A digital height gauge stands on a surface plate on this part, and one hand holds it and pushes it along while the scriber drags with up to 10 N. It carries two upright steel columns, 15 mm in diameter and 33 mm apart, whose feet end 23 mm above the plate, each with an M6 thread up its middle and a 2 mm pin hole 5.5 mm from its axis, on the side away from the other column; an 18 mm stop ring lies round each at 45 mm height, and at zero the scriber's shank ends 17.5 mm left of the left column's axis. The footprint may be 150 x 80 mm at most, the gauge must weigh 3 to 5 kg with about 1.8 kg of it above this part, and 3,000 are needed a year for oily workshops.

The weight left for this part is 1.2 to 3.2 kg. Sand-cast iron suits that: about 290 cm³ x 7.2 g/cm³ = 2.1 kg, where aluminium would give only 0.8 kg and leave the gauge too light.

The foot measures 133 x 72 mm. It ends 13.5 mm left of the left column, so the scriber's shank comes down 4 mm clear of it. Front and back are drawn in to a waist 25 mm up, about 6.5 mm behind the edges of the top, which gives the fingers a groove to hold and push by.

The sole is relieved by 1 mm inside a land mostly 10 to 16 mm wide, so that only the land has to be lapped flat and the middle cannot rock on the plate. Both column seats are bored 22 mm deep from the top. An 8 mm floor remains under each for the M6 screw, whose head sits in an 11 mm recess above the sole. A 2 mm hole in each floor takes the pin that sets which way the column faces.

The part in FreeCAD (millimetres):

```python
"""Base."""

import math

import FreeCAD as App
import Part
from FreeCAD import Vector

SPAN = 33
COLUMN_D = 15
COLUMNS = [(0, 0), (SPAN, 0)]
BASE_H, BASE_EDGE, NOSE, TAIL_Y, RELIEF_H = 45, 1.5, -13.5, -12, 1
NOSE_STOCK = 0.05  # trimmed off the finished body to leave the nose one flat face
BASE_ROWS = [  # z, y at the nose, inner knee, outer knee, x of the tail, y of the back
    (11, -26.5, (-4, -33.5), (16, -50), 119.5, 22),
    (14, -22.5, (0, -26), (23, -45), 115, 19),
    (18, -16.5, (4, -18.5), (31, -38.5), 110.5, 15.5),
    (25, -13, (6, -15), (33.5, -35), 108, 13.5),
    (32, -15, (5.5, -17), (33, -36.5), 109.5, 15.5),
    (37.5, -20.5, (4, -23), (31.5, -41.5), 113.5, 20)]
CHEEK = [(NOSE - 1, 0), (20, 0), (8, 19.5), (NOSE - 1, 19.5)]  # ends the rear finger groove
RELIEF = [(-3, 12), (-3, -20), (21, -39), (104, -39), (104, 12)]  # leaves a land round the sole
SEAT_DEPTH, BOLT_Z, BOLT_HOLE, BOLT_BORE = 22, 15, 6.6, 11  # each column stands on the floor of its seat
PIN_D = 2
PIN_L = 6
PIN_OUT = 2
FOOT_PIN = -5.5  # x from the left column's axis, away from the other column; mirrored for the right one
FOOT_PINS = [(FOOT_PIN, 0, BASE_H - SEAT_DEPTH), (SPAN - FOOT_PIN, 0, BASE_H - SEAT_DEPTH)]


def line(start, end):
    return Part.LineSegment(start, end).toShape()


def arc(start, middle, end):
    return Part.Arc(start, middle, end).toShape()


def round_corner(before, corner, after, radius):
    """Start, middle and end of the arc that rounds a corner."""
    u = (before - corner).normalize()
    v = (after - corner).normalize()
    half = u.getAngle(v) / 2
    reach = radius / math.tan(half)
    middle = corner + (u + v).normalize() * (radius / math.sin(half) - radius)
    return corner + u * reach, middle, corner + v * reach


def base_outline(z, nose_y, inner, outer, tail, back):
    front_r, back_r, nose = TAIL_Y - outer[1], back - TAIL_Y, NOSE - NOSE_STOCK
    nose_y += NOSE_STOCK * (nose_y - inner[1]) / (inner[0] - NOSE)
    back_end = Vector(tail - back_r, back, z)
    back_corner = Vector(nose, back, z)
    nose_corner = Vector(nose, nose_y, z)
    inner = Vector(inner[0], inner[1], z)
    outer = Vector(outer[0], outer[1], z)
    front_end = Vector(tail - front_r, outer.y, z)
    tail_end = Vector(tail, TAIL_Y, z)
    inner_arc = round_corner(nose_corner, inner, outer, 6)
    outer_arc = round_corner(inner, outer, front_end, 6)
    c = math.sqrt(0.5)
    front_middle = Vector(tail - front_r + front_r * c, TAIL_Y - front_r * c, z)
    back_middle = Vector(tail - back_r + back_r * c, TAIL_Y + back_r * c, z)
    return Part.Wire([
        line(back_end, back_corner),
        line(back_corner, nose_corner),
        line(nose_corner, inner_arc[0]),
        arc(*inner_arc),
        line(inner_arc[2], outer_arc[0]),
        arc(*outer_arc),
        line(outer_arc[2], front_end),
        arc(front_end, front_middle, tail_end),
        arc(tail_end, back_middle, back_end)])


def base_body():
    """Foot, finger groove and top."""
    rows = [base_outline(*row) for row in BASE_ROWS]
    low, high = BASE_ROWS[0][0], BASE_ROWS[-1][0]
    groove = Part.makeLoft(rows, True, False, False, 8)
    foot = Part.Face(rows[0]).extrude(Vector(0, 0, -low))
    top = Part.Face(rows[-1]).extrude(Vector(0, 0, BASE_H - high))
    outline = Part.makePolygon([Vector(x, y, 0) for x, y in CHEEK + CHEEK[:1]])
    cheek = Part.Face(outline).extrude(Vector(0, 0, high + 1))
    body = groove.fuse(foot).fuse(top).fuse(cheek)
    body = body.cut(Part.makeBox(10, 100, BASE_H + 2, Vector(NOSE - 10, -60, -1)))
    return body.removeSplitter()


def sole_relief():
    points = [Vector(x, y, 0) for x, y in RELIEF]
    corners = []
    for i, point in enumerate(points):
        radius = 11 if point.x <= SPAN else 24
        corners.append(round_corner(points[i - 1], point, points[(i + 1) % len(points)], radius))
    edges = []
    for i, corner in enumerate(corners):
        edges += [line(corners[i - 1][2], corner[0]), arc(*corner)]
    return Part.Face(Part.Wire(edges))


part = base_body()
part = part.makeFillet(BASE_EDGE, [e for e in part.Edges if e.BoundBox.ZMin > BASE_H - 0.1])
part = part.cut(sole_relief().extrude(Vector(0, 0, RELIEF_H)))
for x, y in COLUMNS:
    part = part.cut(Part.makeCylinder(BOLT_HOLE / 2, BASE_H + 2, Vector(x, y, -1)))
    part = part.cut(Part.makeCylinder(BOLT_BORE / 2, BOLT_Z + 1, Vector(x, y, -1)))
    part = part.cut(Part.makeCylinder(COLUMN_D / 2, SEAT_DEPTH + 1, Vector(x, y, BASE_H - SEAT_DEPTH)))
for x, y, z in FOOT_PINS:
    depth = PIN_L - PIN_OUT + 1
    part = part.cut(Part.makeCylinder(PIN_D / 2, depth + 1, Vector(x, y, z - depth)))

result = part
Part.show(result)
```
